The stretcher trailer needs a beam from its front bar to its ball coupler.

Datum is the front face of the front bar, a 40 mm square steel tube across the trailer. The ball's centre is 470 mm ahead of it. The bought coupler slips over a beam 60 mm wide. Its seat's roof is 18 mm above the ball's centre, and two M12 bolts cross it 2 mm below that centre, 242 and 346 mm from the datum. They run in welded spacer sleeves of 18 mm outside diameter. Inside the coupler there is room for the beam, with its 2 mm end cap, up to 368 mm from the datum.

The beam carries 490 N down at the ball. The robot can also pull at right angles to it, with up to 1,600 N. Two triangular plates brace the root sideways. Wet and muddy service; 100 a year.

Sideways pull is the hard case: 1,600 N × 470 mm gives 752 N m at the root, against 230 N m from the weight on the ball. A rectangular tube laid flat suits both, and its 60 mm width is the coupler's own.

I saw it from 60 × 40 × 2 mm tube in S355. The root sees about 120 MPa sideways and 47 MPa from the weight, before the bracing plates help. With 40 mm of height, the bolts cross at mid-height while the top touches the coupler's roof.

The tube is 365 mm long, which leaves 3 mm for the end cap inside the coupler. Two 18.2 mm holes go through both side walls for the sleeves; without those, the M12 bolts would draw the 2 mm walls together. Since both ends are closed by welding, a 4 mm hole in the underside vents the tube.

The model, in CadQuery:

```python
"""Drawbar."""

import cadquery as cq

EDGE_BREAK = 0.3
BED_BEHIND = 900
TUBE_WALL = 2
TUBE_R = 4
VENT_D = 4
SLEEVES = {6: (10, 1.5), 12: (18, 2.5)}  # welded sleeves keep bolts from crushing the tubes: across, wall
SLEEVE_HOLE = {bolt: d + 0.2 for bolt, (d, _) in SLEEVES.items()}
RISE_L = 390
BAR = 40
DRAWBAR_W = 60
DRAWBAR_L = 365
COUPLER_BOLT_X = (-228, -124)

bore = (
    cq.Workplane("XY")
    .box(DRAWBAR_L, DRAWBAR_W - 2 * TUBE_WALL, BAR - 2 * TUBE_WALL, centered=(False, True, True))
    .edges("|X")
    .fillet(TUBE_R - TUBE_WALL)
)

tube = (
    cq.Workplane("XY")
    .box(DRAWBAR_L, DRAWBAR_W, BAR, centered=(False, True, True))
    .edges("|X")
    .fillet(TUBE_R)
    .faces("<X or >X")
    .edges()
    .chamfer(EDGE_BREAK)  # a square end is deburred
    .cut(bore)
)

bolts = (
    cq.Workplane("XZ")
    .pushPoints([(BED_BEHIND + x - RISE_L - BAR, 0) for x in COUPLER_BOLT_X])
    .circle(SLEEVE_HOLE[12] / 2)
    .extrude(DRAWBAR_W / 2, both=True)
)

vent = cq.Workplane("XY", origin=(BAR, 0, -BAR / 2)).circle(VENT_D / 2).extrude(TUBE_WALL)

result = tube.cut(bolts).cut(vent)
```
